The housing of a two-jaw air gripper. Datum: centre of its base; x along the jaw travel, y across, z up. The left jaw's shafts are the right jaw's, turned 180° about z.

- Two 17 mm pistons, the right jaw's at y = 11, z = 21.5. Covers 9 long (pilot 16.92, flange 17.8 × 2.5), inner faces 16.5 from the middle at the jaw end and 11.5 at the other. Each is held by a 0.8 plate and an 18 mm bore ring (groove 19 × 1.1).
- Two racks, the right jaw's at y = -10, z = 39.5, in pressed bushes of 15 mm (x = 13.5 to 27) and 12 mm (x = -7.2 to -30, the last 1.5 a 13.5 mm collar, flush with the body), with a 16 × 2.5 wiper outside each 15 mm one. Magnets in their backs are sensed from outside.
- Pinion, 16 over tips, on a 6 mm pin at the centre, dropped in from above; 18.92 cover, 19 mm circlip.
- Wrist plate below: 19 mm spigot, two 3 mm dowels 36 apart in y, four M5 on 48 × 11.
- Two M5 air ports in front, 0.6 MPa.
- Further mounting threads: four M5 on 46 × 26 on top, two M5 28 apart in the back at z = 51.5.
- Room: jaws at x = ±30.5; 50 deep, 60 high.
- 2,000 a year, up to 50 °C.

The shaft bores run along x, so I saw the body from a 6063 extrusion, 44 × 57.5 mm, that brings the switch grooves and a void for each shaft. It is cut to 60 mm, which leaves 0.5 mm to each jaw.

The cylinders have 2.5 mm of outer wall: 0.6 × 8.5 / 2.5 = 2 MPa. They are honed to 17 H7, Ra 0.2, after the air risers are drilled, so the piston seals meet no burr. Each cover's seat runs into the bore by a 30° cone, which leads the seals in.

Two 5 mm galleries from the left end, cross drillings and four 2 mm risers carry the air. The closing circuit runs round the back of the opening one, so they never cross. Balls pressed into reamed seats shut the open ends.

The pinion's pocket steps from 19 to 17 mm, and this ledge carries its cover. Anodising protects the outside and hardens the bores.

The part in build123d (millimetres):

```python
"""Body."""

import math
from build123d import *

M5, M5_PITCH, M5_SINK = 5, 0.8, 5.6
DRILL_POINT = 140  # carbide drills
TAP_RUN_OUT = 1.5  # drilled beyond a blind thread
EDGE = 0.3  # broken edges
CONE_ANGLE = 30
BODY_L, BODY_D, BODY_H = 60, 44, 57.5
END = BODY_L / 2
BODY_CHAMFER = 0.8
RACK_Y, RACK_Z = -10, 39.5
ROD_Y, ROD_Z = 11, 21.5
SLOT_MOUTH, SLOT_LIP, SLOT_DEPTH = 4.5, 1.2, 3.2
SLOT_W, SLOT_R = 6, 0.8  # behind the lips
TOP_BORE, TOP_CHAMFER = 19, 0.4
MOUNT_X, MOUNT_Y, MOUNT_DEPTH = 46, 26, 7.5  # four M5 threads on top
SIDE_MOUNT_X, SIDE_MOUNT_Z, SIDE_MOUNT_DEPTH = 28, 51.5, 7  # two M5 threads in the back
BASE_MOUNT_X, BASE_MOUNT_Y = 48, 11  # four M5 threads for the wrist's adapter plate
RECESS_D, RECESS_DEPTH = TOP_BORE, 2.5  # H7, centres the base on that plate
DOWEL_Y, DOWEL_D, DOWEL_DEPTH = 36, 3, 3.5  # two H7 holes for ISO 8734 dowels, which clock it
REAM_STOCK, REAM_PAST = 0.2, 0.7  # a reamed hole is drilled so much smaller and deeper
OPEN_PORT_X, CLOSE_PORT_X, PORT_Z, PORT_DEPTH, PORT_SINK = -12.5, 17.5, 9, 6, 5.2
GALLERY_D, GALLERY_Y, GALLERY_Z = 5, 13, 7.5  # two galleries, drilled from the left end
GALLERIES = [(-GALLERY_Y, END - OPEN_PORT_X), (GALLERY_Y, END + CLOSE_PORT_X)]  # place and depth: opening, closing
INLET_D, INLET_Y, INLET_DEPTH = 2, 6, 16  # four risers from the base into the cylinders
INLETS = [(OPEN_PORT_X, INLET_Y), (-OPEN_PORT_X, -GALLERY_Y),  # tail chambers, rear and front
          (CLOSE_PORT_X, INLET_Y), (-CLOSE_PORT_X, -INLET_Y)]  # head chambers, rear and front
CROSS_D, CROSS_DEPTH = 3, 28.5  # from the left port to its rear riser, and from the back through the closing gallery to its front riser
LONG_CROSS_D, LONG_CROSS_DEPTH = 3.8, BODY_D / 2 + GALLERY_Y  # from the right port to the closing gallery
RISER_BALL = 3.5
GALLERY_BALL = 5.5
BALL_PRESS = 0.07
RISER_SEAT_D, GALLERY_SEAT_D = RISER_BALL - BALL_PRESS, GALLERY_BALL - BALL_PRESS
RISER_SEAT_DEPTH, GALLERY_SEAT_DEPTH, RISER_PILOT_DEPTH, GALLERY_PILOT_DEPTH = 2.7, 3.8, 5.5, 9
BORE = 17  # 148 mm2 round the 10 mm rod, as much as a 16 mm bore has round an 8 mm one
SEAT_D = 18  # the whole step to the bore is a cone: it leads the seals in, and the cover's flange is caught between it and the ring
COVER_L = 9
COVER_FLANGE = 2.5
COVER_FLOAT = 0.1  # under the flange, so that the ring always finds its groove
NOSE_L = 2
HEAD_COVER_X = CLOSE_PORT_X - NOSE_L / 2  # inner face; the rod's spanner flats stay outside the seal's air lip
TAIL_COVER_X = OPEN_PORT_X + NOSE_L / 2  # it lies deeper, so that the tail rod never leaves its seal
PLATE_T = 0.8
RING_SLOT = 1.1
RING_GROOVE_D = 19
RACK_D = 13
RACK_TAIL_D = 10
RACK_WAY_D = 13.5
BUSH_WALL = 1
HEAD_BUSH_X, TAIL_BUSH_X = 13.5, -7.2  # inner ends
HEAD_SEAT_D, TAIL_SEAT_D = RACK_D + 2 * BUSH_WALL, RACK_TAIL_D + 2 * BUSH_WALL
COLLAR_T = 1.5
COLLAR_SEAT_D = 14
HEAD_WIPER_OD = 16
WIPER_DEPTH, WIPER_SLOT, MOUTH_PLAY = 3, 2.2, 0.1  # the head wiper lies in a groove, behind a mouth that just passes the bush
WIPER_X = END - WIPER_DEPTH
PINION_Z = 35.5
SHIM_T = 0.5
POCKET_D, POCKET_Z = 17, PINION_Z - SHIM_T
PIN_D = 6
PIN_Z = 29
PIN_PRESS = 0.02
CIRCLIP_Z = 51.2
CIRCLIP_GROOVE_D = 20
LID_T = 2.5
SIDES = [Location(), Location((0, 0, 0), (0, 0, 180))]  # right, left


def tan(degrees):
    return math.tan(math.radians(degrees))


def point(d):
    """Length of a drill's point."""
    return d / 2 / tan(DRILL_POINT / 2)


def cone(wide, narrow):
    """Length of a lead-in between two diameters."""
    return (wide - narrow) / 2 / tan(CONE_ANGLE)


def stepped_hole(*steps):
    """The room of a round hole along z, from the (diameter, z) of each corner of its wall."""
    with BuildPart(mode=Mode.PRIVATE) as room:
        with BuildSketch(Plane.XZ):
            Polygon(*dict.fromkeys([(0, steps[0][1]), *[(d / 2, z) for d, z in steps], (0, steps[-1][1])]), align=None)
        revolve(axis=Axis.Z)
    return room.part


def m5_hole(depth, sink=M5_SINK):
    """A countersunk blind M5 thread below z = 0."""
    core, drilled = M5 - M5_PITCH, depth + TAP_RUN_OUT
    return stepped_hole((sink, 0), (M5, (M5 - sink) / 2), (M5, -depth), (core, -depth), (core, -drilled), (0, -drilled - point(core)))


def drilled_hole(d, depth):
    return stepped_hole((d, 0), (d, -depth), (0, -depth - point(d)))


def reamed_hole(d, depth, pilot, pilot_depth):
    """A chamfered blind seat below z = 0, with its drilled pilot."""
    return stepped_hole((d + 2 * EDGE, 0), (d, -EDGE), (d, -depth), (pilot, -depth), (pilot, -pilot_depth), (0, -pilot_depth - point(pilot)))


def cover_seat(cover_x):
    """The wall of a cylinder from a cover's step to the end of the body."""
    outer = abs(cover_x) + COVER_L
    step, groove = outer - COVER_FLANGE - COVER_FLOAT, outer + PLATE_T
    wall = [(BORE, step), (SEAT_D, step + cone(SEAT_D, BORE)),
            (SEAT_D, groove), (RING_GROOVE_D, groove), (RING_GROOVE_D, groove + RING_SLOT), (SEAT_D, groove + RING_SLOT),
            (SEAT_D, END - EDGE), (SEAT_D + 2 * EDGE, END)]
    return [(d, math.copysign(x, cover_x)) for d, x in wall]


def rack_line():
    """The wall of a rack's bore, from the tail bush's collar to the head wiper."""
    mouth, rim, floor = HEAD_SEAT_D + MOUTH_PLAY, WIPER_X + WIPER_SLOT, COLLAR_T - END
    return [(COLLAR_SEAT_D + 2 * EDGE, -END), (COLLAR_SEAT_D, EDGE - END), (COLLAR_SEAT_D, floor),
            (TAIL_SEAT_D + 2 * EDGE, floor), (TAIL_SEAT_D, floor + EDGE), (TAIL_SEAT_D, TAIL_BUSH_X),
            (RACK_WAY_D, TAIL_BUSH_X), (RACK_WAY_D, HEAD_BUSH_X), (HEAD_SEAT_D, HEAD_BUSH_X), (HEAD_SEAT_D, WIPER_X),
            (HEAD_WIPER_OD, WIPER_X), (HEAD_WIPER_OD, rim), (mouth, rim), (mouth, END - EDGE), (mouth + 2 * EDGE, END)]


def body_outline():
    """The extruded outline, with a switch slot in each side."""
    with BuildSketch(mode=Mode.PRIVATE) as outline:
        Rectangle(BODY_D, BODY_H, align=(Align.CENTER, Align.MIN))
        chamfer(outline.vertices(), BODY_CHAMFER)
        with Locations((0, RACK_Z)):
            with GridLocations(BODY_D - SLOT_DEPTH, 0, 2, 1):
                Rectangle(SLOT_DEPTH, SLOT_MOUTH, mode=Mode.SUBTRACT)
            with GridLocations(BODY_D - SLOT_DEPTH - SLOT_LIP, 0, 2, 1):
                Rectangle(SLOT_DEPTH - SLOT_LIP, SLOT_W, mode=Mode.SUBTRACT)
        fillet(outline.vertices().filter_by(lambda v: abs(abs(v.Y - RACK_Z) - SLOT_W / 2) < 1e-4 and abs(v.X) < BODY_D / 2 - 2 * SLOT_LIP), SLOT_R)
        fillet(outline.vertices().filter_by(lambda v: abs(v.Y - RACK_Z) < SLOT_W and abs(v.X) > BODY_D / 2 - SLOT_LIP - EDGE), EDGE)
    return outline.sketch


cylinder = stepped_hole(*cover_seat(TAIL_COVER_X)[::-1], *cover_seat(HEAD_COVER_X))
rack_way = stepped_hole(*rack_line())
pinion_pocket = stepped_hole(
    (TOP_BORE + 2 * TOP_CHAMFER, BODY_H), (TOP_BORE, BODY_H - TOP_CHAMFER),
    (TOP_BORE, CIRCLIP_Z + RING_SLOT), (CIRCLIP_GROOVE_D, CIRCLIP_Z + RING_SLOT), (CIRCLIP_GROOVE_D, CIRCLIP_Z), (TOP_BORE, CIRCLIP_Z),
    (TOP_BORE, CIRCLIP_Z - LID_T), (POCKET_D, CIRCLIP_Z - LID_T), (POCKET_D, POCKET_Z))
pin_seat = reamed_hole(PIN_D - PIN_PRESS, POCKET_Z - PIN_Z, PIN_D - REAM_STOCK, POCKET_Z - PIN_Z + REAM_PAST)
mount, side_mount, port = m5_hole(MOUNT_DEPTH), m5_hole(SIDE_MOUNT_DEPTH), m5_hole(PORT_DEPTH, PORT_SINK)
recess = stepped_hole((RECESS_D + 2 * EDGE, 0), (RECESS_D, -EDGE), (RECESS_D, -RECESS_DEPTH))
dowel_hole = reamed_hole(DOWEL_D, DOWEL_DEPTH, DOWEL_D - REAM_STOCK, DOWEL_DEPTH + REAM_PAST)
cross, long_cross, inlet = drilled_hole(CROSS_D, CROSS_DEPTH), drilled_hole(LONG_CROSS_D, LONG_CROSS_DEPTH), drilled_hole(INLET_D, INLET_DEPTH)
galleries = [(y, drilled_hole(GALLERY_D, depth)) for y, depth in GALLERIES]
riser_seat = reamed_hole(RISER_SEAT_D, RISER_SEAT_DEPTH, RISER_BALL - REAM_STOCK, RISER_PILOT_DEPTH)
gallery_seat = reamed_hole(GALLERY_SEAT_D, GALLERY_SEAT_DEPTH, GALLERY_BALL - REAM_STOCK, GALLERY_PILOT_DEPTH)
outline = Plane.YZ.offset(-END) * body_outline()
with BuildPart() as body:
    extrude(outline, amount=BODY_L, dir=(1, 0, 0))
    with BuildPart(mode=Mode.INTERSECT) as ends:  # both end faces are chamfered round their rim
        with BuildSketch(Plane.YZ.offset(-END)) as block:
            Rectangle(BODY_D, BODY_H, align=(Align.CENTER, Align.MIN))
            chamfer(block.vertices(), BODY_CHAMFER)
        extrude(amount=BODY_L)
        chamfer(ends.edges().filter_by(Plane.YZ), EDGE)
    for side in SIDES:
        with Locations(side * Location((0, ROD_Y, ROD_Z), (0, 90, 0))):
            add(cylinder, mode=Mode.SUBTRACT)
        with Locations(side * Location((0, RACK_Y, RACK_Z), (0, 90, 0))):
            add(rack_way, mode=Mode.SUBTRACT)
    add(pinion_pocket, mode=Mode.SUBTRACT)
    with Locations((0, 0, POCKET_Z)):
        add(pin_seat, mode=Mode.SUBTRACT)
    with Locations((0, 0, BODY_H)), GridLocations(MOUNT_X, MOUNT_Y, 2, 2):
        add(mount, mode=Mode.SUBTRACT)
    with Locations(Location((0, BODY_D / 2, SIDE_MOUNT_Z), (-90, 0, 0))), GridLocations(SIDE_MOUNT_X, 0, 2, 1):
        add(side_mount, mode=Mode.SUBTRACT)
    with Locations(Location((0, 0, 0), (180, 0, 0))):  # the face that goes on the wrist
        add(recess, mode=Mode.SUBTRACT)
        with GridLocations(BASE_MOUNT_X, BASE_MOUNT_Y, 2, 2):
            add(mount, mode=Mode.SUBTRACT)
        with GridLocations(0, DOWEL_Y, 1, 2):
            add(dowel_hole, mode=Mode.SUBTRACT)
    for y, gallery in galleries:
        with Locations(Location((-END, y, GALLERY_Z), (0, -90, 0))):
            add([gallery, gallery_seat], mode=Mode.SUBTRACT)
    for x, passage in ((OPEN_PORT_X, cross), (CLOSE_PORT_X, long_cross)):
        with Locations(Location((x, -BODY_D / 2, PORT_Z), (90, 0, 0))):
            add([port, passage], mode=Mode.SUBTRACT)
    with Locations(Location((-CLOSE_PORT_X, BODY_D / 2, PORT_Z), (-90, 0, 0))):
        add([cross, riser_seat], mode=Mode.SUBTRACT)
    with Locations(*[Location((x, y, 0), (180, 0, 0)) for x, y in INLETS]):
        add([inlet, riser_seat], mode=Mode.SUBTRACT)

result = body.part
```
